This bracket carries a folding two-armed tool linkage on the nose of a field rover. Only one is built.

- Datum: midway between the shoulder axes, 9 mm below the undersides of the upper arms; x right, y to the rear, z up.
- Shoulders: upright axes at x ±37, y 0. Their lower bearings are 10 x 19 x 5 mm, with their tops at z 8.
- A servo plate with the upper bearings lies at z 47 and must line up with the lower ones. Two M3 screws at x ±14, y 1 hold it down.
- The rover's front wall is at y 42, with M4 threads at x ±6.5, z 20 and x ±24, z 33, tightened from the front.
- Upper arms: 24 mm wide, z 9 to 25. Folded, the left one points 7 degrees to the rear of square and the right one 7 degrees ahead.
- Each arm's clamp screws are driven from the centre side at z 17.
- The folded wrist is at x -5, y -42 in a link 26 mm wide, z -1 to 10. It must not move back more than 2 mm.
- Load: 76 N rearward on an elbow, 77 mm outboard of its shoulder, or on the wrist. It mustn't reach the servos.

A single bracket with this many faces is cheapest as a print. I print it in PETG on its 8 mm shelf, then mill both bearing seats and the dowel holes in one set-up, because a raw print won't hold the bearings in line with those above. Two 4 mm dowels at x ±14, y 24 locate the servo plate. The 4 mm holes at y 1 take melted-in M3 inserts for its screws.

A 6 mm wall, 112 mm wide, bolts to the rover. Two ribs tie it to the shelf and carry the plate. They are hollowed at the height of the clamp screws, so a key gets in.

Two buttresses keep the push off the servos. Each meets its folded arm between 20 and 31 mm from the shaft, with 0.1 mm of gap. 76 N at 77 mm becomes about 230 N there, and over 11 x 12 mm that is 1.7 MPa. A 16 mm wide nose on the shelf stops the wrist after 1.5 mm.

The part in CadQuery (millimetres):

```python
"""Arm bracket. Wall, two ribs, two buttresses, and the shelf with the lower bearings and the wrist's rest. The origin is under the shelf, between the shoulders."""

import math
import cadquery as cq

SIDES = (-1, 1)
CLEAR = {2: 2.4, 2.5: 2.9, 3: 3.4, 4: 4.5}
BEARING_D = 19
BEARING_W = 5
BEARING_LIP = 17
LEAD_IN = 0.4
BEARING_SEAT = BEARING_D + 0.04
DECK_Z = 130
DECK_L = 380
SHOULDER_X, SHOULDER_Y, UPPER_ARM, FOREARM = 37, -232, 82, 110
SHOULDER_ANGLE = {-1: 20, 1: 34}
WRIST_REST, WRIST_REST_W = 1.5, 16  # a nose so far behind the folded wrist keeps it ahead of dead centre
BUTTRESS, BUTTRESS_Z, BUTTRESS_GAP = (20, 31), 104, 0.1  # each folded upper arm lies against one, so far from its shaft, and a bump spares the servo's gears
ARM_CROOK = 27  # the elbow lies so many degrees ahead of the arm's straight part
UPPER_Z = 92
UPPER_T = 16
UPPER_W = 24
FORE_W = 26
BRACKET_W = 112
BRACKET_T = 6
SHELF_Z = 83
SHELF_T = 8
SHELF_R = 14
RIB_X = 14
RIB_T = 4.5
RIB_SCREW_Y = -231
SHELF_WINDOW, SHELF_WINDOW_Y, RIB_HOLLOW_Y = (22, 21), -217, -216
DOWEL_D = 4
DOWEL_Y = -208
DOWEL_SUNK = 7
DOWELS = [(s * RIB_X, DOWEL_Y - SHOULDER_Y) for s in SIDES]
BRACKET_SCREWS = [(s * x, z) for s in SIDES for x, z in ((6.5, 103), (24, 116))]  # in reach from the front with the arm fitted


def elbow_of(side):
    angle = math.radians(SHOULDER_ANGLE[side])
    return cq.Vector(side * (SHOULDER_X + UPPER_ARM * math.cos(angle)), SHOULDER_Y - UPPER_ARM * math.sin(angle), 0)


ELBOW = {side: elbow_of(side) for side in SIDES}
CHORD = ELBOW[1] - ELBOW[-1]
WRIST = ELBOW[-1] + CHORD * 0.5 + CHORD.normalized().cross(cq.Vector(0, 0, 1)) * math.sqrt(FOREARM**2 - CHORD.Length**2 / 4)


def both_sides(points):
    """Points and their mirror images in the second axis, as one ring."""
    return [*points, *[(-u, v) for u, v in reversed(points)]]


def buttress(side):
    """The block that a folded upper arm lies against."""
    turn = math.radians(ARM_CROOK - SHOULDER_ANGLE[side])
    off = UPPER_W / 2 + BUTTRESS_GAP
    face = [(SHOULDER_X + r * math.cos(turn) - off * math.sin(turn), r * math.sin(turn) + off * math.cos(turn)) for r in BUTTRESS]
    plan = [*face, (face[1][0], face[1][1] + 4), (BRACKET_W / 2, wall - BRACKET_T), (SHOULDER_X + 6, wall - BRACKET_T)]
    return cq.Workplane("XY").polyline([(side * x, y) for x, y in plan]).close().extrude(BUTTRESS_Z - SHELF_Z)


wall, height, screw = -DECK_L / 2 - SHOULDER_Y, DECK_Z - SHELF_Z, RIB_SCREW_Y - SHOULDER_Y

slope = [(wall, SHELF_T + 3), (wall - BRACKET_T - 3, SHELF_T + 3), (wall - BRACKET_T - 33, SHELF_T + 23), (wall, SHELF_T + 23)]
slope_cut = cq.Workplane("YZ").polyline(slope).close().extrude(BRACKET_W, both=True)

shelf = (
    cq.Workplane("XY")
    .polyline(both_sides([(SHOULDER_X, -8), (SHOULDER_X + SHELF_R, 0), (BRACKET_W / 2, wall - BRACKET_T), (BRACKET_W / 2, wall)]))
    .close()
    .extrude(SHELF_T)
)
bosses = cq.Workplane("XY").pushPoints([(s * SHOULDER_X, 0) for s in SIDES]).circle(SHELF_R).extrude(SHELF_T)
rest = (
    cq.Workplane("XY")
    .box(WRIST_REST_W, 26, SHELF_T, centered=(True, False, False))
    .edges("|Z")
    .fillet(4)
    .translate((0, WRIST.y + FORE_W / 2 + WRIST_REST - SHOULDER_Y, 0))
)
window = (
    cq.Workplane("XY")
    .box(*SHELF_WINDOW, SHELF_T, centered=(True, True, False))
    .edges("|Z")
    .fillet(3)
    .translate((0, SHELF_WINDOW_Y - SHOULDER_Y, 0))
)
shelf = shelf.union(bosses).union(rest).cut(window)

back_wall = cq.Workplane("XY").box(BRACKET_W, BRACKET_T, height, centered=(True, True, False)).translate((0, wall - BRACKET_T / 2, 0))

bracket = shelf.union(back_wall)
for s in SIDES:
    bracket = bracket.union(buttress(s).cut(slope_cut))

    rib = [(-RIB_T / 2, 0), (RIB_T / 2, 0), (RIB_T / 2, height - 16), (4.5, height - 10), (4.5, height), (-4.5, height), (-4.5, height - 10), (-RIB_T / 2, height - 16)]
    bracket = bracket.union(
        cq.Workplane("XZ", origin=(0, wall, 0))
        .polyline([(s * RIB_X + u, z) for u, z in rib])
        .close()
        .extrude(wall + 5 - screw)
    )

clamps, back = UPPER_Z + UPPER_T / 2 - SHELF_Z, RIB_HOLLOW_Y - SHOULDER_Y  # the ribs are hollowed where the clamp screws go in
hollow = [(screw - 5, SHELF_T), (back - 6, SHELF_T), (back, SHELF_T + 6), (back, clamps + 3), (screw - 5, clamps + 3 + back + 5 - screw)]
bracket = bracket.cut(cq.Workplane("YZ").polyline(hollow).close().extrude(RIB_X + 5, both=True))

seats = [(s * SHOULDER_X, 0) for s in SIDES]
shelf_top = cq.Workplane("XY", origin=(0, 0, SHELF_T))
rib_top = cq.Workplane("XY", origin=(0, 0, height))
rear = cq.Workplane("XZ", origin=(0, wall, 0))
bracket = (
    bracket.copyWorkplane(shelf_top)
    .pushPoints(seats)
    .hole(BEARING_LIP, SHELF_T)
    .copyWorkplane(shelf_top)
    .pushPoints(seats)
    .cskHole(BEARING_SEAT, BEARING_SEAT + 2 * LEAD_IN, 90, BEARING_W)
    .copyWorkplane(rib_top)
    .pushPoints([(s * RIB_X, screw) for s in SIDES])
    .hole(4, 8)
    .copyWorkplane(rib_top)
    .pushPoints(DOWELS)
    .cskHole(DOWEL_D, DOWEL_D + 2 * LEAD_IN, 90, DOWEL_SUNK)
)
screw_holes = rear.pushPoints([(x, z - SHELF_Z) for x, z in BRACKET_SCREWS]).circle(CLEAR[4] / 2).extrude(BRACKET_T)

result = bracket.cut(screw_holes)
```
